A lift cylinder's rod eye needs its pin, two a machine and 120 a year.

Take the inner face of the inner arm plate as z = 0, pointing outward. The two arm plates fill z = 0 to 8 and z = 84 to 92, with reamed 25 mm holes. The eye between them is 74 mm wide, also with a 25 mm bore. At z = 0 a keeper plate 5 mm thick lies on the arm; its open slot is 19.4 mm wide and must hold the pin endways. At the far end go a washer of 44 x 4 mm and an M12 x 25 bolt, which must not squeeze the arm plates together.

The pull is 25.8 kN at most, and the eye turns slowly on the pin. It must come out by hand tools after years in the wet.

With the pull spread over the eye and the arm plates 84 mm apart between centres, the bending moment is 12.9 kN x (42 - 18.5) mm = 303 Nm. A 24.9 mm pin then sees 200 MPa, which C45 bears.

It is turned from 1 inch bright bar, then induction-hardened and ground to 24.9 mm where it bears. That gives 0.1 mm of play in the holes, and a surface that the eye doesn't wear.

A groove 19 mm in diameter and 5.5 mm wide takes the keeper. It lies outside the arm plates, so the weakened section carries no bending. The tail runs 12 mm past the arm's face.

The other end stands 1 mm proud at z = 93. The washer therefore clamps on the pin and leaves the arms free. Its M12 thread is 24 mm deep; the bolt uses 21 mm. Chamfers of 1 mm lead the pin in.

CAD program (CadQuery, mm):

```python
"""Rod pin."""

import math
import cadquery as cq

PITCH = {3: 0.5, 4: 0.7, 5: 0.8, 6: 1, 8: 1.25, 10: 1.5, 12: 1.75, 16: 2, 27: 2, 42: 2}
AXLE_TAP = 12
AXLE_THREAD = 24
ARM_T = 8
ARM_GAP = 76
PIN_D, PIN_PLAY, PIN_GROOVE_D, PIN_TAIL = 25, 0.1, 19, 12
KEEPER_T = 5


def tapped_end(size, z, depth):
    """Corners of a blind tapped hole in the end at z, from the drill's point outward."""
    core, drilled = size - PITCH[size], depth + 3 * PITCH[size]
    return [(0, z - drilled - core / 2 * math.tan(math.radians(20))), (core, z - drilled), (core, z - depth), (size, z - depth), (size, z)]


ROD_GRIP = ARM_GAP + 2 * ARM_T + 1
grip = ROD_GRIP

d, groove = PIN_D - PIN_PLAY, KEEPER_T + 0.5

keeper_groove = (
    cq.Workplane("XY", origin=(0, 0, -groove))
    .circle(PIN_D)
    .circle(PIN_GROOVE_D / 2)
    .extrude(groove)
)

tapped_hole = (
    cq.Workplane("XZ")
    .polyline([(w / 2, z) for w, z in tapped_end(AXLE_TAP, grip, AXLE_THREAD)] + [(0, grip)])
    .close()
    .revolve(360, (0, 0), (0, 1))
)

pin = (
    cq.Workplane("XY", origin=(0, 0, -PIN_TAIL))
    .circle(d / 2)
    .extrude(PIN_TAIL + grip)
    .faces("<Z or >Z")
    .chamfer(1)
    .cut(keeper_groove)
    .cut(tapped_hole)
)

result = pin
```
